- Encloses the lift motor behind a robot's upright axis. Datum: x from the middle, y rearward from the axis housing's back, z up from the box's lower end.
- Motor: 56.4 square and 56 long from y 0, centred at x 0, z 41. Its brake, 48 across, continues to y 88.
- A cap closes the top at z 83 and a floor the bottom. Both use M3 screws at x ±35.5, y 4.5 and 55.5.
- Behind y 62, a cable chain runs above and below the brake.
- The chain's bracket fixes to the rear face with M3 screws at x -35.5, z 59 and 67; allow 20 N.
- A sensor lead enters at x 19, z 72 through a grommet for a 16 mm hole in a 2 mm wall.
- Width available: 90. Need: 300 yearly.

A box of constant section with screws at both ends suits an extrusion. In 6063-T6 the four 9 mm corner bosses come with the profile, and sawing, facing and tapping finish the ends.

It is 80 mm wide, 60 deep and 83 high, with 2.5 mm side walls. The front is open, since the axis housing closes it. The bosses stand 62 mm apart inside, so the motor has 2.8 mm on each side.

The brake can't fit within the depth, because the chain runs behind. A 50 mm window in the back lets it stand out, with 1 mm all round. The back wall is 2 mm to suit the grommet, and 3.4 mm of metal remains between its hole and the window.

The bracket's screws go into a corner boss, where they have 9 mm of thread. Each side also has one shallow groove.

The part in CadQuery (millimetres):

```python
"""Motor box."""

import cadquery as cq

GROMMET_HOLE = 16
GROMMET_T = 2
Z_MIDDLE = 427
Z_MOTOR = 107
BRAKE_D = 48
Z_ENDS = (-123, 149)
BOX_W = 80
BOX_D = 60
BOX_H = 83
BOX_WALL = 2.5
BOX_BOSS = 9
BOX_LINE = -17
BOX_ENTRY = (19, 565)  # for the sensor's lead: x, and the height above the robot's bench
HANGER_SCREWS_Z = (552, 560)
BOTH = (-1, 1)
COARSE = {3: 0.5, 4: 0.7, 5: 0.8, 6: 1}


def tapped(body, size, plane, at, depth, through=False, direction=1):
    """A blind one is drilled three pitches deeper than its thread."""
    pitch = COARSE[size]
    drill_depth = depth if through else depth + 3 * pitch
    return (
        body.copyWorkplane(plane)
        .pushPoints(at).circle((size - pitch) / 2).cutBlind(direction * drill_depth)
        .pushPoints(at).circle(size / 2).cutBlind(direction * depth)
    )


BOX_PORTS = [(i * (BOX_W - BOX_BOSS) / 2, BOX_D / 2 + j * (BOX_D - BOX_BOSS) / 2) for i in BOTH for j in BOTH]
Z_TOP = Z_MIDDLE + Z_ENDS[1]
BOX_Z = Z_TOP - BOX_H
BOX_GROMMET = (BOX_ENTRY[0], BOX_ENTRY[1] - BOX_Z)
BRAKE_WINDOW, BRAKE_WINDOW_D = (0, Z_MIDDLE + Z_MOTOR - BOX_Z), BRAKE_D + 2

bottom = cq.Workplane("XY")
top = cq.Workplane("XY", origin=(0, 0, BOX_H))
back = cq.Workplane("XZ", origin=(0, BOX_D, 0))

inside = bottom.box(BOX_W - 2 * BOX_WALL, BOX_D - GROMMET_T, BOX_H, centered=(True, False, False))
bosses = cq.Workplane("XY").pushPoints(BOX_PORTS).rect(BOX_BOSS, BOX_BOSS).extrude(BOX_H)
lines = (
    cq.Workplane("XY")
    .pushPoints([(i * BOX_W / 2, -BOX_LINE) for i in BOTH])
    .rect(2 * 0.7, 1.5)
    .extrude(BOX_H)
)

box = (
    cq.Workplane("XY")
    .box(BOX_W, BOX_D, BOX_H, centered=(True, False, False))
    .cut(inside)
    .union(bosses)
    .cut(lines)
)

# the brake stands out here, between the two runs of the chain
box = box.cut(back.center(*BRAKE_WINDOW).circle(BRAKE_WINDOW_D / 2).extrude(GROMMET_T))

box = tapped(box, 3, top, BOX_PORTS, 9.5, direction=-1)
box = tapped(box, 3, bottom, BOX_PORTS, 7.5)
box = tapped(box, 3, back, [(BOX_PORTS[0][0], z - BOX_Z) for z in HANGER_SCREWS_Z], BOX_BOSS, through=True)
box = box.cut(back.center(*BOX_GROMMET).circle(GROMMET_HOLE / 2).extrude(GROMMET_T))

result = box
```
